In this wheel hub the internal gear turns the wheel, and it is also a section of the rotating case. It sits between a drum and an end cover.

Datum: the drum's end face, measured towards the cover.
- Drum: 122 mm outside, with a 102 mm bore 6.5 mm deep, and eight M4 threads on a 113 mm circle, the first at 22.5°.
- Cover: its face is at 10 mm. Same diameters and recess, with clearance holes in line.
- Three planets: module 0.8, 20°, 51 teeth, shift −0.4, at 25.2 mm from the axis, from 0 to 10 mm.
- The wheel's rim slides over the case with a 123 mm bore.

Peak torque is 50 N m. Grease must stay in, and rain and mud out, at both joints. 400 a year.

Teeth, centring and sealing are all in one ring of quenched and tempered 42CrMo4, turned from tube and zinc-plated against the weather.

The centre distance asks for 51 + 2 x 25.2 / 0.8 = 114 teeth. They are 10 mm wide, with a tip circle of 89 mm. At 50 N m the three meshes share 50 / 0.0456 = 1,096 N.

The teeth are broached, and the broach must pass right through. So the bore beside them is 95 mm, wider than the 92.6 mm root circle.

A spigot 6 mm long on each side centres drum and cover, with 0.05 mm of play in the 102 mm bores. Each has a groove for a 1.5 mm O-ring, which seals the joint. Eight 4.5 mm holes let long M4 screws clamp cover, ring and drum together. The outside is 122 mm, flush with its neighbours.

The part in FreeCAD (millimetres):

```python
"""Ring gear. The drum's end face is at z = 107, and z runs towards the cover."""

import FreeCAD as App
import Part
from FreeCAD import Vector
from math import acos, cos, degrees, pi, radians, sin, tan


def polar(radius, angle, z):
    return Vector(radius * cos(radians(angle)), radius * sin(radians(angle)), z)


def circle_of(count, pcd, start, z):
    return [polar(pcd / 2, start + k * 360 / count, z) for k in range(count)]


MODULE, PRESSURE_ANGLE = 0.8, 20
TEETH, SHIFT, BACKLASH = 114, -0.4, -0.08
GEAR_Z = (107, 117)
CASE_D, CASE_BORE = 122, 102
CASE_SCREWS = circle_of(8, 113, 22.5, GEAR_Z[0])
CLEARANCE = 4.5
SPIGOT = 6
SPIGOT_D = CASE_BORE - 0.05
RING_BORE = 95
RING_TIP_D = MODULE * (TEETH - 2 + 2 * SHIFT)
EDGE = 0.4
ORING_Z = (GEAR_Z[0] - SPIGOT / 2, GEAR_Z[1] + SPIGOT / 2)
GROOVE_D, GROOVE_WIDTH = 99.6, 2


def face_of(points):
    return Part.Face(Part.makePolygon(points + points[:1]))


def corners_of(sharp):
    """The half section of a turned body, with its square outer edges chamfered."""
    points = []
    for k, here in enumerate(sharp):
        back = (sharp[k - 1] - here).normalize()
        ahead = (sharp[(k + 1) % len(sharp)] - here).normalize()
        if back.cross(ahead).y > 0:
            points += [here + back * EDGE, here + ahead * EDGE]
        else:
            points.append(here)
    return points


def half_tooth(radius):
    """Half the angle of an involute tooth at that radius."""
    alpha = radians(PRESSURE_ANGLE)
    beta = acos(MODULE * TEETH / 2 * cos(alpha) / radius)
    at_pitch = (pi / 2 + 2 * SHIFT * tan(alpha) - BACKLASH / MODULE) / TEETH
    return degrees(at_pitch + tan(alpha) - alpha - tan(beta) + beta)


def ring_gaps(z):
    """The outline that the broach leaves in the ring gear."""
    tip = RING_TIP_D / 2
    radii = (tip - 0.1, tip + 1.125 * MODULE, tip + 2.25 * MODULE)
    return [polar(r, k * 360 / TEETH + side * half_tooth(r), z)
            for k in range(TEETH) for side in (-1, 1) for r in radii[::-side]]


bottom, top = GEAR_Z[0] - SPIGOT, GEAR_Z[1] + SPIGOT
blank = [Vector(d / 2, 0, z) for d, z in (
    (SPIGOT_D, bottom), (SPIGOT_D, GEAR_Z[0]),
    (CASE_D, GEAR_Z[0]), (CASE_D, GEAR_Z[1]),
    (SPIGOT_D, GEAR_Z[1]), (SPIGOT_D, top),
    (RING_BORE, top), (RING_BORE, GEAR_Z[1]),
    (RING_TIP_D, GEAR_Z[1]), (RING_TIP_D, GEAR_Z[0]),
    (RING_BORE, GEAR_Z[0]), (RING_BORE, bottom),
)]
piece = face_of(corners_of(blank)).revolve(Vector(0, 0, 0), Vector(0, 0, 1), 360)

for z in ORING_Z:
    start = Vector(0, 0, z - GROOVE_WIDTH / 2)
    groove = Part.makeCylinder(CASE_D / 2, GROOVE_WIDTH, start)
    groove = groove.cut(Part.makeCylinder(GROOVE_D / 2, GROOVE_WIDTH, start))
    piece = piece.cut(groove)

for place in CASE_SCREWS:
    piece = piece.cut(Part.makeCylinder(CLEARANCE / 2, GEAR_Z[1] - GEAR_Z[0], place))

broach = face_of(ring_gaps(GEAR_Z[0] - 1)).extrude(Vector(0, 0, GEAR_Z[1] - GEAR_Z[0] + 2))
result = piece.cut(broach)
Part.show(result)
```
